Closing the far end of a ball screw axis, this part steadies the screw and stops the carriage. Positions: x from the centre, z from the bed, depth outward from the rail's end face.

- Rail threads: M4 at x ±25.5, z 5.5 and 16. Dowels: 3 mm at x ±19, z 3.5, standing 4 proud.
- Screw axis z 23. Its bearing, 15 outside, lies at depth 1 to 6 and must float endwise. The shaft ends at 8.5; its circlip is 11.1 across.
- Two buffers, 8 across and 16 long, at x ±5, z 10.9. They stand 7 proud of the rail's end and need 12 of free length. Each may push with 1,300 N.
- A grease nipple on the carriage, 7 across and 6 long, arrives at x −11.3, z 28. It must not touch, even with the buffers squeezed by 6.
- Cover: two M3, 24 apart, at z 44.5, depth 7.
- No screw head may stand proud.
- 1,500 a year.

The buffers set the thickness. To leave 12 mm free with only 7 mm showing, each stands in a slot 9 × 14 mm and 5 deep, then in a 4 mm deep gripping seat. In an 11 mm plate that leaves a 2 mm floor. Under 1,300 N it sees about 0.75 × 29 × 3.75² / 2² = 76 MPa, well within 6061-T6.

The slots give the rubber room to swell. Rubber keeps its volume, so in a plain 9 mm counterbore an 8 mm buffer would fill its bore after 12 × (1 − 8² / 9²) = 2.5 mm of squeeze. From there the stop would stiffen and could push with more than 1,300 N. Squeezed by 6 mm, a buffer needs twice its section, 101 mm². A 9 mm bore has 64, the slot 109. A round bore of 101 mm² would break into the bearing seat, so each slot runs 5 mm outward instead, away from the centre.

The bearing seat is bored 15.02 and 6.5 deep, so the outer ring can slide 0.5 mm. A screw 20 K warmer than the rail needs about 0.07 mm. A 12 mm hole behind the seat clears the circlip.

The nipple enters a hole 7.5 wide and 7 deep. It starts 1 mm outside the plate, so 6 mm of squeeze takes it only 5 mm in. The M4 heads lie in notches 4.5 deep, open to the sides.

The plate is milled from flat bar and black anodised with the fits masked.

CAD program (build123d, mm):

```python
"""Tail plate."""

import math
from build123d import *

M2_5, M3, M4, M5 = 2.5, 3, 4, 5
PITCH = {M2_5: 0.45, M3: 0.5, M4: 0.7, M5: 0.8}
CLEAR = {M3: 3.4, M4: 4.5, M5: 5.5}
DRILL_POINT = 140
LEAD_IN, THREAD_LEAD_IN = 0.3, 0.2
EDGE = 0.5
END_SCREW_X = 25.5
END_SCREW_Z = (5.5, 16)
DOWEL_D, DOWEL_L, DOWEL_X, DOWEL_Z = 3, 10, 19, 3.5  # ISO 8734
DOWEL_IN = 6
DOWEL_ROOM = 1
DOWEL_SLIP = 0.02  # reamed with the bearing seat, so the dowels put it on the screw's axis
AXIS_Z = 23
TAIL_STEP = 1
TAIL_D = 15
TAIL_W = 5
TAIL_FLOAT = 0.5
TAIL_SLIP = 0.02
END_W, END_FOOT, END_TOP = 59.6, 0.5, 44.5
COVER_HOLES, COVER_Y, COVER_DEEP, COVER_SINK = 24, 7, 6, 0.9  # M3, for the optional cover
TAIL_T, TAIL_HOLE, TAIL_NOTCH_W, TAIL_NOTCH = 11, 12, 8, 4.5
NIPPLE_ROOM = 7  # drilled like the buffers' seats
BUFFER_D = 7.5
BUFFER_L = 16
BUFFER_IN = 4
BUFFER_Z = 10.9
MOTOR_BUFFER_OUT = BUFFER_L - BUFFER_IN
TAIL_BUFFER_X, TAIL_BUFFER_OUT, BUFFER_ROOM_D = 5, 7, 9  # under the screw, in slots, so that only BUFFER_IN of their length is gripped
BUFFER_ROOM_RUN = 5  # the slots run so far outward, for the rubber to swell into
PORT_X = 11.3
PORT_Z = 28
SIDES = (-1, 1)
END_SCREWS = [(s * END_SCREW_X, z) for s in SIDES for z in END_SCREW_Z]
DOWELS = [(s * DOWEL_X, DOWEL_Z) for s in SIDES]
TAIL_BUFFERS = [(s * TAIL_BUFFER_X, BUFFER_Z) for s in SIDES]
UP = (Align.CENTER, Align.CENTER, Align.MIN)


def across(y):
    """The section plane at y; its normal points to the rail."""
    return Plane.XZ.offset(-y)


def facing(y, way, points):
    """Places (x, z) on the face at y, with their z axes along way * y."""
    return [Location((x, y, z), (-90 * way, 0, 0)) for x, z in points]


def turned(outline):
    """A solid of revolution about z from its (radius, z) outline."""
    with BuildPart() as body:
        with BuildSketch(Plane.XZ):
            Polygon(*outline, align=None)
        revolve(axis=Axis.Z)
    return body.part


def point_length(d, angle=DRILL_POINT):
    return d / 2 / math.tan(math.radians(angle / 2))


def bored(d, depth, lead=LEAD_IN, point=False):
    """A hole down from z = 0 with a lead-in, ending flat or in the drill's point."""
    return turned([(0, -depth - point * point_length(d)), (d / 2, -depth), (d / 2, -lead), (d / 2 + lead, 0), (0, 0)])


def tapped(d, depth, lead=THREAD_LEAD_IN):
    """A blind thread down from z = 0; the tap drill goes three pitches further."""
    core, end = d - PITCH[d], depth + 3 * PITCH[d]
    return turned([(0, -end - point_length(core)), (core / 2, -end), (core / 2, -depth), (d / 2, -depth), (d / 2, -lead), (d / 2 + lead, 0), (0, 0)])


with BuildPart() as plate:
    with Locations((0, TAIL_T / 2, END_FOOT)):
        Box(END_W, TAIL_T, END_TOP - END_FOOT, align=UP)
    chamfer(plate.edges().group_by(Axis.Z)[-1] + plate.edges().filter_by(Axis.Z), EDGE)
    with Locations(*facing(0, -1, [(0, AXIS_Z)])):
        add(bored(TAIL_D + TAIL_SLIP, TAIL_STEP + TAIL_W + TAIL_FLOAT, EDGE), mode=Mode.SUBTRACT)
    with Locations(*facing(TAIL_T, 1, [(0, AXIS_Z)])):
        add(bored(TAIL_HOLE, TAIL_T, EDGE), mode=Mode.SUBTRACT)
    with Locations(*facing(0, -1, END_SCREWS)):
        add(bored(CLEAR[M4], TAIL_T), mode=Mode.SUBTRACT)
    with BuildSketch(across(TAIL_T)):  # the screw heads lie in notches
        with Locations(*[(x + math.copysign(TAIL_NOTCH_W / 2, x), z) for x, z in END_SCREWS]):
            SlotCenterToCenter(TAIL_NOTCH_W, TAIL_NOTCH_W)
    extrude(amount=TAIL_NOTCH, mode=Mode.SUBTRACT)
    with Locations(*facing(0, -1, DOWELS)):
        add(bored(DOWEL_D + DOWEL_SLIP, DOWEL_L - DOWEL_IN + DOWEL_ROOM, point=True), mode=Mode.SUBTRACT)
    with Locations(*facing(0, -1, [(-PORT_X, PORT_Z)])):
        add(bored(BUFFER_D, NIPPLE_ROOM), mode=Mode.SUBTRACT)
    with BuildSketch(across(MOTOR_BUFFER_OUT - TAIL_BUFFER_OUT)):  # the buffers' slots
        with Locations(*[(x + math.copysign(BUFFER_ROOM_RUN / 2, x), z) for x, z in TAIL_BUFFERS]):
            SlotCenterToCenter(BUFFER_ROOM_RUN, BUFFER_ROOM_D)
    extrude(amount=MOTOR_BUFFER_OUT - TAIL_BUFFER_OUT, mode=Mode.SUBTRACT)
    chamfer(plate.edges().group_by(Axis.Y)[0].filter_by(lambda e: abs(e.center().Z - BUFFER_Z) < BUFFER_ROOM_D / 2 + 0.01), LEAD_IN)  # no sharp rim cuts the rubber
    with Locations(*facing(MOTOR_BUFFER_OUT - TAIL_BUFFER_OUT, -1, TAIL_BUFFERS)):
        add(bored(BUFFER_D, BUFFER_IN), mode=Mode.SUBTRACT)
    with Locations(*[(s * COVER_HOLES / 2, COVER_Y, END_TOP) for s in SIDES]):
        add(tapped(M3, COVER_DEEP, COVER_SINK), mode=Mode.SUBTRACT)

result = plate.part
```
